Front end of a crane's floor leg: it holds one steel wheel, 120 mm in diameter and 37 mm wide.

Take x forward from the leg's end face and heights from the floor. The leg is a 90 x 50 mm box tube with a 6 mm wall, centred 84 mm up, and its end face is square to the direction of travel. The wheel runs on a bush 37.6 mm long, clamped by an M12 bolt 60 mm above the floor. The wheel must stand clear of the leg's end face.

The load is 6.4 kN up through the axle, half as much again at proof. The leg goes under cars with a 150 mm gap, often pushed in blind. The front must not catch. 4,000 a year.

The leg's own tube, 90 x 50 x 6 in S355, has the right nominal inside width: 38 mm, which leaves 0.5 mm beside the wheel and 0.4 mm to clamp the 37.6 mm bush. So the housing is a 138 mm length of it, with the bottom wall milled out between the sides. It is welded to the leg and coated with it.

Stock tube doesn't hold that width. EN 10219-2 allows 0.5 mm either way on the outside and on each wall, so the inside may measure 36.5 to 39.5 mm, and a tight tube takes neither bush nor wheel. It also allows corners of 14.4 mm radius outside, so about 8.4 mm inside, on which the wheel's edges, chamfered 2 mm, would rub. Tube for the housings must be ordered with 38 to 38.5 mm inside, inside corners of at most 5 mm radius and its weld seam in a 50 mm wall, gauged before it is cut, and milled on the seam's side. Milling lets the sides of cold-formed tube spring, so they must be gauged again after it, and pressed back to 38 to 38.5 mm where they have moved.

Behind the nose the top stays closed. It is 129 mm above the floor outside and 3 mm above the wheel inside. The axle hole, 12.5 mm, is at x = 68, so the wheel clears the leg's end by 8 mm and stops 10 mm short of the housing's front. The upper front corner is cut off at 45° over 42 mm, so that the nose slides under an edge.

Each side takes 3.2 kN, which is 3,200 / (12 x 6) = 44 MPa under the bolt. At the leg's end the two sides alone see about 27 MPa in bending.

CAD program (OpenSCAD, mm):

```openscad
// Wheel housing. x runs forward from the leg's end face; z = 0 is the tube's centre line, 84 mm above the floor.

$fn = 96;

LEG_W = 50;  // also the wheel housings
LEG_H = 90;
LEG_WALL = 6;
LEG_R = 9;
HOLE_12 = 12.5;  // for bolts and pins
LEG_Z = 84;
HOUSING_L = 138;
HOUSING_NOSE = 42;
AXLE_X = 68;
WHEEL_D = 120;
AXLE_AT = [AXLE_X, WHEEL_D / 2 - LEG_Z];
eps = 0.01;

module rounded_rect(w, h, r) {
    offset(r = r) square([w - 2 * r, h - 2 * r], center = true);
}

// Section of the stock tube, y across and z up.
module tube(w, h, wall, r) {
    difference() {
        rounded_rect(w, h, r);
        rounded_rect(w - 2 * wall, h - 2 * wall, r - wall);
    }
}

// Holes right through along y, at [x, z].
module cross_holes(d, places) {
    for (p = places)
        translate([p[0], 0, p[1]])
            rotate([90, 0, 0])
                cylinder(d = d, h = 200, center = true);
}

module nose() {
    translate([HOUSING_L, 0, LEG_H / 2])
        rotate([90, 0, 0])
            linear_extrude(2 * LEG_W, center = true)
                polygon([
                    [eps, eps],
                    [-HOUSING_NOSE - eps, eps],
                    [eps, -HOUSING_NOSE - eps]
                ]);
}

// Clears the tube's underside between the side walls.
module opening() {
    translate([-(LEG_W / 2 - LEG_WALL), -LEG_H])
        square([LEG_W - 2 * LEG_WALL, LEG_H]);
}

difference() {
    rotate([90, 0, 90])
        linear_extrude(HOUSING_L)
            difference() {
                tube(LEG_W, LEG_H, LEG_WALL, LEG_R);
                opening();
            }
    nose();
    cross_holes(HOLE_12, [AXLE_AT]);
}
```
